Four of these beams in each kiosk hold up a 3 mm aluminium counter, on which a freezer of about 130 kg and a small robot arm stand. Each spans the 1,502 mm between the inner faces of two side rails, which are 40 mm high and flush with its top, and three of the four take the counter's M4 screws from above at 680 mm either side of mid-span. At worst one beam carries two thirds of the freezer, 850 N spread over 550 mm near mid-span; it sits in a painted, dry base cabinet, and 400 a year are needed.

With 850 N over the middle 550 mm, the bending moment is 850 / 4 × (1,502 − 275) = 261 N m. A square tube of 40 mm with 2 mm walls has a section modulus of 3,470 mm³, so the stress is 75 MPa, less than a third of the 235 MPa at which S235 yields. The 40 mm height also matches the side rails, so the ends weld on all round and the tops lie level under the counter.

The beam is sawn square to 1,502 mm. Two 6 mm holes in the top wall only take M4 rivet nuts for the counter. They lie 71 mm from the ends, where there is little bending. All four beams are drilled alike, which needs only one jig.

The model, in OpenSCAD:

```openscad
// Cross member.

$fn = 96;

RIVET_NUT_HOLE = 6; // for an M4 rivet nut

TUBE = 40;
WALL = 2;
SIDE_X = 791; // from mid-span to the outer faces of the side rails
MEMBER_SCREW_X = 680;

eps = 0.01;

module rounded_rect(wide, high, r) {
    offset(r = r)
        square([wide - 2 * r, high - 2 * r], center = true);
}

// A rectangular hollow section along x.
module tube(length, wide, high, wall) {
    rotate([90, 0, 90])
        linear_extrude(length, center = true)
            difference() {
                rounded_rect(wide, high, 2 * wall);
                rounded_rect(wide - 2 * wall, high - 2 * wall, wall);
            }
}

module rivet_hole(d, t) {
    translate([0, 0, -t - eps])
        cylinder(d = d, h = t + 2 * eps);
}

module cross_member() {
    difference() {
        tube(2 * (SIDE_X - TUBE), TUBE, TUBE, WALL);
        for (x = [-MEMBER_SCREW_X, MEMBER_SCREW_X])
            translate([x, 0, TUBE / 2])
                rivet_hole(RIVET_NUT_HOLE, WALL);
    }
}

cross_member();
```
